The eye of a gas cylinder swings through about 105° on a 25 mm pin between the rough cheeks of a cast fork, and a collar on each side has to keep it in the middle. From the eye's face, which is 62 mm across and has a 37 mm bearing ring sunk 0.5 mm into it, the rough cheek is 6 mm away and the floor of a 32 mm machined seat 9.2 mm; on one side the pin's own shoulder forms that floor. The side load is only the 20 kg cylinder's own inertia, under 200 N, and the eye is greased; 1,200 collars a year are wanted.

A steel eye rubbing slowly under grease calls for bronze, and a round part this small is turned from bar.

The collar is 9 mm long, so the 9.2 mm from seat to eye leaves 0.2 mm of play. Its 6 mm hub, 31.8 mm across, drops into the 32 mm seat and centres it. The 3 mm flange stays 2.8 mm clear of the rough cheek, so only the machined floor sets its place.

The flange is 48 mm across. It bears on the eye outside the 37 mm bearing ring, which is sunk and stays untouched. Even 200 N gives only about 0.3 MPa there. The 25.4 mm bore clears the pin, so the collar never carries the cylinder's push.

CAD program (build123d, mm):

```python
"""Thrust collar."""

from collections import namedtuple
from build123d import *

LEAD_IN = 0.8
CAP_PLAY = 0.2
CORD, GROOVE_WIDE, GROOVE_DEEP = 3, 3.97, 2.3  # of every O-ring: squeezed 23%, its groove filled to 77%
PITCH = {3: 0.5, 4: 0.7, 5: 0.8, 6: 1, 8: 1.25, 10: 1.5, 12: 1.75, 16: 2, 20: 2.5}
TAP_DRILL = {3: 2.5, 4: 3.3, 5: 4.2, 6: 5, 8: 6.8, 10: 8.5, 12: 10.2, 16: 14, 20: 17.5}
BALANCER_PIN = 25
PIN_HEAD = 32
THRUST_FLANGE = (48, 3)
THRUST_HUB = 6
X, Y, Z = Vector(1, 0, 0), Vector(0, 1, 0), Vector(0, 0, 1)
SUBTRACT = Mode.SUBTRACT


def outline(nodes):
    """A face through corners (x, y), rounded corners (x, y, radius) and arcs ("via", x, y)."""
    points = [node[1:] if node[0] == "via" else node[:2] for node in nodes]
    if sum(a[0] * b[1] - a[1] * b[0] for a, b in zip(points, points[1:] + points[:1])) < 0:
        nodes = nodes[::-1]
    edges, count = [], len(nodes)
    for k, node in enumerate(nodes):
        after = nodes[(k + 1) % count]
        if node[0] == "via":
            edges.append(Edge.make_three_point_arc(nodes[k - 1][:2], node[1:], after[:2]))
        elif after[0] != "via":
            edges.append(Edge.make_line(node[:2], after[:2]))
    face = Face(Wire(edges))
    for x, y, radius in (node for node in nodes if len(node) == 3 and node[0] != "via"):
        face = face.fillet_2d(radius, [face.vertices().sort_by_distance((x, y, 0))[0]])
    return face


def facing(at, way):
    """The place at a point whose z runs along a direction."""
    return Plane(origin=at, z_dir=way, x_dir=X if abs(Vector(way).normalized().X) < 0.9 else Y).location


def spun(profile, at=(0, 0, 0), way=Z):
    """A profile of (radius, height) nodes, revolved."""
    return Solid.revolve(outline(profile).moved(Rot(90, 0, 0)), 360, Axis.Z).moved(facing(at, way))


def block(x0, y0, z0, x1, y1, z1):
    return Solid.make_box(abs(x1 - x0), abs(y1 - y0), abs(z1 - z0), Plane((min(x0, x1), min(y0, y1), min(z0, z1))))


Seat = namedtuple("Seat", "at up d deep cored fit", defaults=(0, False))
Flat = namedtuple("Flat", "at up long wide deep")
Groove = namedtuple("Groove", "at up bore")


def ring(bore, outer, z0, z1):
    return spun([(bore / 2, z0), (outer / 2, z0), (outer / 2, z1), (bore / 2, z1)])


def tap_drill(holes):
    return holes.d - holes.fine if holes.fine else TAP_DRILL[holes.d]


def pilot_depth(holes):
    return holes.deep + 3 * (holes.fine or PITCH[holes.d]) * (holes.kind == "tapped") if "tapped" in holes.kind else holes.deep


def cut(features):
    """Takes a table of seats, flats, grooves and holes out of the piece that is being built. Threads are plain."""
    tools = []
    for f in features.values():
        if isinstance(f, Seat):
            r, lead = f.d / 2, LEAD_IN * f.fit
            mouth = [(r, f.deep - lead), (r + lead, f.deep)] if lead else [(r, f.deep)]
            tools.append(spun([(0, 0), (r, 0), *mouth, (0, f.deep)], f.at, f.up))
        elif isinstance(f, Flat):
            tools.append(block(-f.long / 2, -f.wide / 2, 0, f.long / 2, f.wide / 2, f.deep).moved(facing(f.at, f.up)))
        elif isinstance(f, Groove):
            tools.append(ring(f.bore + CORD - GROOVE_WIDE, f.bore + CORD + GROOVE_WIDE, -GROOVE_DEEP, 0).moved(facing(f.at, f.up)))
        else:
            steps = [(f.sink[0] / 2, -2), (f.sink[0] / 2, f.sink[1]), (f.d / 2, f.sink[1])] if f.sink else [(f.cone / 2, 0), (f.d / 2, (f.cone - f.d) / 2)] if f.cone else [(f.d / 2, 0)]
            steps += [(f.d / 2, f.deep)] + [(tap_drill(f) / 2, z) for z in (f.deep, pilot_depth(f))] if f.kind == "tapped" else [(f.d / 2, f.deep)]
            tools += [spun([(0, steps[0][1]), *steps, (0, steps[-1][1])], p, f.into) for p in f.points]
    add(tools, mode=SUBTRACT)


Turned = namedtuple("Turned", "outside inside holes cone", defaults=((), {}, None))  # cone: a lead-in at z = 0, its small diameter and its length
EDGE = 0.6  # chamfer on every outer corner


def stepped(steps, inside=False, cone=None):
    """The (radius, z) line of a row of steps, with its chamfers."""
    line, z, sign = [], 0, -1 if inside else 1
    for k, (d, long) in enumerate(steps):
        r = d / 2
        free = [d > 0 and (not 0 <= n < len(steps) or sign * (d - steps[n][0]) > 2 * EDGE) for n in (k - 1, k + 1)]
        line += [(r - sign * EDGE, z), (r, z + EDGE)] if free[0] else [(r, z)]
        z += long
        line += [(r, z - EDGE), (r - sign * EDGE, z)] if free[1] else [(r, z)]
    return [(cone[0] / 2, 0), (steps[0][0] / 2, cone[1]), *line[2:]] if cone else line


def length(steps):
    return sum(long for _, long in steps)


THRUST_COLLAR = Turned([THRUST_FLANGE, (PIN_HEAD - CAP_PLAY, THRUST_HUB)], [(BALANCER_PIN + 2 * CAP_PLAY, THRUST_FLANGE[1] + THRUST_HUB)])
piece = THRUST_COLLAR

with BuildPart() as part:
    with BuildSketch(Plane.XZ):
        Polygon(*stepped(piece.outside, cone=piece.cone), *stepped(piece.inside or [(0, length(piece.outside))], True)[::-1], align=None)
    revolve(axis=Axis.Z)
    if piece.holes:
        cut(piece.holes)

result = part.part
```
